This plate closes the front of a hosed-down positioning drive (IP67) and lets its output shaft out. Places are (across, up) from the middle of the housing's lower edge, seen from behind.

The 60 x 100 tube, corners R4.5, starts 7 mm behind the front face. It has M5 threads at (±25.5, 4.5) and (±25.5, 95.5), and a mouth 54.6 x 94.6, 3.5 deep, with a boss of radius 5.2 round each thread. The M5 screws have low heads, 3.5 high (DIN 7984).

The gear case starts 10 mm behind the front face. It has M4 threads at (±15, 85) and (±10, 15), and 5 mm dowels standing out 2 at (-22, 50) and (16.5, 8.5). Bearing inner rings turn flush with it at (-10.85, 25.94) and (6.52, 40.72).

On the shaft axis (0, 70) a 30 mm bearing stands out 2; a 17 x 28 x 7 seal goes in front. A torque arm pulls up to 350 N sideways on the lower M4 pair. No screw head may stand proud. 1,000 a year.

The plate has to seal against the tube and still bolt hard to the gear case. I mill it from 6061 bar on both sides and anodise it with the seats masked.

A 7 mm flange covers the tube. A 3 mm spigot enters its mouth with 0.05 play a side and reaches the gear case. The O-ring groove beside the spigot, 2 wide and 1.15 deep, squeezes a 1.5 mm cord by 23%. It passes inside the corner screws, so they need no rings. The M4 holes do, and each has a recess 6.8 across for one.

The seal sits in a 28 mm bore, 6.5 deep. Behind a 1.5 mm web, a 30 mm seat takes the bearing's projecting 2 mm and centres the plate on it. Shallow recesses clear the two turning rings. Corner reliefs of 3.5 and counterbores of 4 sink the screw heads. Pockets 7 deep save mass and leave 3 mm.

The part in CadQuery (millimetres):

```python
"""Front plate."""

import math
import cadquery as cq

WIDTH = 60
HEIGHT = 100
EDGE_R = 4.5
CORNER_INSET = 4.5
RELIEF, RELIEF_DEPTH = 9.5, 3.5
FLANGE, SPIGOT = 7, 3  # their thicknesses
PLATE = FLANGE + SPIGOT
WALL, BOSS_R, CAVITY_R = 3, 5.5, 3
REGISTER = 0.3
SPIGOT_PLAY = 0.05
SPIGOT_AT = REGISTER - SPIGOT_PLAY
GROOVE_W = 2
GROOVE_DEPTH = 1.15
GROOVE_AT = SPIGOT_AT + GROOVE_W / 2  # middle of the housing seal, outside the cavity
THIN_GROOVE_DEPTH = 0.75
LEAD = 0.3  # lead-in of the bores and the spigot
CORNERS = [(side * (WIDTH / 2 - CORNER_INSET), up) for up in (CORNER_INSET, HEIGHT - CORNER_INSET) for side in (-1, 1)]
FACE_SCREWS = [(-15, 85), (15, 85), (-10, 15), (10, 15)]
FACE_SINK_D, FACE_SINK_DEPTH = 8, 4
FACE_RECESS_D = 6.8
M4_CLEAR = 4.5
M5_CLEAR = 5.5
FRONT_BEARING_OUTER = 30  # 6903, which leaves room for the O-rings of the upper face screws
SMALL_BEARING_SHOULDER = 11  # 686
SECOND_BEARING_SHOULDER = 16  # 626
INNER_RELIEF = 0.5
# module and teeth of the gears
DRIVE_PINION, FIRST_WHEEL = (0.6, 12), (0.6, 42)
FIRST_PINION, SECOND_WHEEL = (0.8, 14), (0.8, 43)
SECOND_PINION, OUTPUT_WHEEL = (1, 14), (1, 46)


def centres(a, b):
    module, teeth = a
    return module * (teeth + b[1]) / 2


def heading(p, q):
    return math.degrees(math.atan2(q[1] - p[1], q[0] - p[0]))


def polar(p, distance, angle):
    return p[0] + distance * math.cos(math.radians(angle)), p[1] + distance * math.sin(math.radians(angle))


def apex(p, from_p, q, from_q):
    """The place at these distances from p and q, to the left of the line from p to q."""
    base = math.dist(p, q)
    return polar(p, from_p, heading(p, q) + math.degrees(math.acos((from_p**2 + base**2 - from_q**2) / (2 * from_p * base))))


OUTPUT = (0, 70)
HAND = (-13, 42)  # axis of the hand drive, which meshes with the first wheel as the motor does
MOTOR = (5.3, 24.7)
FIRST = apex(MOTOR, centres(DRIVE_PINION, FIRST_WHEEL), HAND, centres(DRIVE_PINION, FIRST_WHEEL))
SECOND = apex(OUTPUT, centres(SECOND_PINION, OUTPUT_WHEEL), FIRST, centres(FIRST_PINION, SECOND_WHEEL))
DOWELS = [(-22, 50), (16.5, 8.5)]
DOWEL_HOLE, DOWEL_HOLE_DEPTH = 5.1, 3
COUNTERSHAFTS = [(FIRST, SMALL_BEARING_SHOULDER), (SECOND, SECOND_BEARING_SHOULDER)]
FRONT_POCKETS = [((11, 24.8), (26, 10)), ((-14.2, 40), (19, 12)), ((21.2, 46.5), (7.4, 29)), ((0, 11.5), (10, 12))]  # in the front plate and the gear case, face to face
POCKET_DEPTH = 7
POCKET_R = 3.5
SEAL_D, SEAL_W, SEAL_PROUD = 28, 7, 0.5
SEAL_SHOULDER_D = 25
FRONT_BEARING_AT = PLATE - 2  # the bearing also pilots the front plate


def seat(d, depth, lead=LEAD):
    """A flat-bottomed bore with its lead-in, hanging from the origin."""
    return (
        cq.Workplane("XZ")
        .polyline([(0, 0), (d / 2 + lead, 0), (d / 2, -lead), (d / 2, -depth), (0, -depth)])
        .close()
        .revolve(360, (0, 0, 0), (0, 1, 0))
    )


def cavity(level, grow=0.0):
    """The tube's inside, with a boss in each corner, grown all round."""
    x, y = WIDTH / 2 - CORNER_INSET, HEIGHT / 2 - CORNER_INSET  # centre of a boss
    across = WALL + CAVITY_R - CORNER_INSET  # from there to the centre of a fillet
    along = math.sqrt((BOSS_R + CAVITY_R) ** 2 - across**2)
    share = (BOSS_R - grow) / (BOSS_R + CAVITY_R)
    corner = [
        (WIDTH / 2 - WALL + grow, y - along),
        (x - across * share, y - along * share),
        (x - along * share, y - across * share),
        (x - along, HEIGHT / 2 - WALL + grow),
    ]
    outline = cq.Workplane("XY", origin=(0, HEIGHT / 2, level)).moveTo(corner[0][0], -corner[0][1])
    for sx, sy in [(1, 1), (-1, 1), (-1, -1), (1, -1)]:
        points = [(sx * px, sy * py) for px, py in corner]
        if sx != sy:
            points.reverse()
        outline = outline.lineTo(*points[0])
        for point in points[1:]:
            outline = outline.tangentArcPoint(point, relative=False)
    return outline.close()


def reliefs():
    """The open corners in which the screw heads lie."""
    radius = RELIEF - CORNER_INSET
    return (
        cq.Workplane("XY")
        .pushPoints([(x + math.copysign(radius, x), y + math.copysign(radius, y - HEIGHT / 2)) for x, y in CORNERS])
        .rect(4 * radius, 4 * radius)
        .extrude(RELIEF_DEPTH)
        .edges("|Z")
        .fillet(radius)
    )


def lighten(body, pockets, level, depth):
    """Pockets from this level, upward if the depth is positive."""
    for (x, y), size in pockets:
        body = body.cut(cq.Workplane("XY", origin=(x, y, level)).rect(*size).extrude(depth).edges("|Z").fillet(POCKET_R))
    return body


def end_plate():
    """The plate before its other bores and pockets: outer face on z = 0, spigot and seal groove on the inner side."""
    groove = cavity(FLANGE, GROOVE_AT + GROOVE_W / 2).extrude(-GROOVE_DEPTH).cut(
        cavity(FLANGE, GROOVE_AT - GROOVE_W / 2).extrude(-GROOVE_DEPTH)
    )
    spigot = cavity(FLANGE, SPIGOT_AT).extrude(SPIGOT).faces(">Z").edges().chamfer(LEAD)
    return (
        cq.Workplane("XY")
        .box(WIDTH, HEIGHT, FLANGE, centered=(True, False, False))
        .edges("|Z")
        .fillet(EDGE_R)
        .cut(groove)
        .union(spigot)
        .cut(reliefs())
        .cut(cq.Workplane("XY").pushPoints(CORNERS).circle(M5_CLEAR / 2).extrude(FLANGE))
    )


plate = (
    end_plate()
    .cut(seat(SEAL_D, SEAL_W - SEAL_PROUD).rotate((0, 0, 0), (1, 0, 0), 180).translate((*OUTPUT, 0)))
    .cut(cq.Workplane("XY").center(*OUTPUT).circle(SEAL_SHOULDER_D / 2).extrude(PLATE))
    .cut(seat(FRONT_BEARING_OUTER, PLATE - FRONT_BEARING_AT).translate((*OUTPUT, PLATE)))
    .cut(cq.Workplane("XY").pushPoints(FACE_SCREWS).circle(M4_CLEAR / 2).extrude(PLATE))
    .cut(cq.Workplane("XY").pushPoints(FACE_SCREWS).circle(FACE_SINK_D / 2).extrude(FACE_SINK_DEPTH))
    .cut(
        cq.Workplane("XY", origin=(0, 0, PLATE))
        .pushPoints(FACE_SCREWS)
        .circle(FACE_RECESS_D / 2)
        .extrude(-THIN_GROOVE_DEPTH)
    )
)
for spot, shoulder in COUNTERSHAFTS:
    plate = plate.cut(cq.Workplane("XY", origin=(*spot, PLATE)).circle(shoulder / 2).extrude(-INNER_RELIEF))
for spot in DOWELS:
    plate = plate.cut(seat(DOWEL_HOLE, DOWEL_HOLE_DEPTH).translate((*spot, PLATE)))
plate = lighten(plate, FRONT_POCKETS, PLATE, -POCKET_DEPTH)

result = plate
```
